The electronics of a buoy sit in an upright ABS pipe. This part closes its top and carries every connector.

- Pipe: 140 mm outside, bored to 134 mm for the uppermost 6.5 mm. The joint is permanent.
- Six panel sockets with M10 x 0.75 threads, 15 mm hexagons and 13 mm back nuts; their cable plugs have 11 mm coupling nuts.
- Two antenna sockets with 6.35 mm threads.
- One membrane vent with an M12 x 1.5 thread.
- Each socket seals with an O-ring on the outer face.
- A technician tightens all eight plugs by hand, so fingers must fit between them.
- Inside, a socket spanner 20 mm wide must reach the back nuts.
- Tight under 1 m of water, in frost and heat. 100 a year.

The joint to the pipe is permanent and both sides can be ABS, so solvent cement makes it tight. Turning from bar gives a true spigot and a flat face for the O-rings; the holes follow in a jig.

The nine fittings share one ring of 50 mm radius, 40° apart. Their centres are then 34 mm apart, which leaves 23 mm between coupling nuts for fingers.

The plate is 5 mm thick. Under 1 m of water, 0.01 MPa on a disc of 63 mm radius bends it to about 2 MPa, which leaves room for the rise round the holes. It also gives the vent a thread of 5 mm.

A spigot of 133.8 mm goes 6 mm into the pipe, with 0.2 mm for cement. It is hollowed to 126 mm, which leaves 13 mm outside the ring of fittings for the spanner on the back nuts.

The part in CadQuery (millimetres):

```python
"""Box lid."""

import math
import cadquery as cq

CEMENT = 0.2
TUBE_D = 140
BORED_D = 134
EDGE = 0.5
BOX_LID_T = 5
BOX_SPIGOT = 6
BOX_RECESS_D = 126
SOCKET_AT, BOX_VENT = 50, 280  # one ring of nine places, 23 mm between the coupling nuts
SOCKETS = {"siren": 40, "solar": 80, "probes": 160, "air": 200, "light": 240, "switch": 320}
SMA_ANGLES = {"GNSS": 0, "LTE": 120}
SOCKET_HOLE = 10.2
SMA_HOLE = 6.5
VENT_HOLE = 12


def polar(r, angle):
    return r * math.cos(math.radians(angle)), r * math.sin(math.radians(angle))


SOCKET_SPOTS = [polar(SOCKET_AT, a) for a in SOCKETS.values()]
SMA_SPOTS = [polar(SOCKET_AT, a) for a in SMA_ANGLES.values()]

lid = (
    cq.Workplane("XY")
    .circle(TUBE_D / 2)
    .extrude(BOX_LID_T)
    .faces("<Z")
    .workplane()
    .circle((BORED_D - CEMENT) / 2)
    .extrude(BOX_SPIGOT)
    .faces("<Z")
    .edges()
    .chamfer(EDGE)
    .faces("<Z")
    .workplane()
    .circle(BOX_RECESS_D / 2)
    .cutBlind(-BOX_SPIGOT)
)

lid = (
    lid.faces(">Z")
    .workplane(origin=(0, 0, BOX_LID_T))
    .pushPoints(SOCKET_SPOTS)
    .hole(SOCKET_HOLE)
    .pushPoints(SMA_SPOTS)
    .hole(SMA_HOLE)
    .pushPoints([polar(SOCKET_AT, BOX_VENT)])
    .hole(VENT_HOLE)
)

result = lid
```
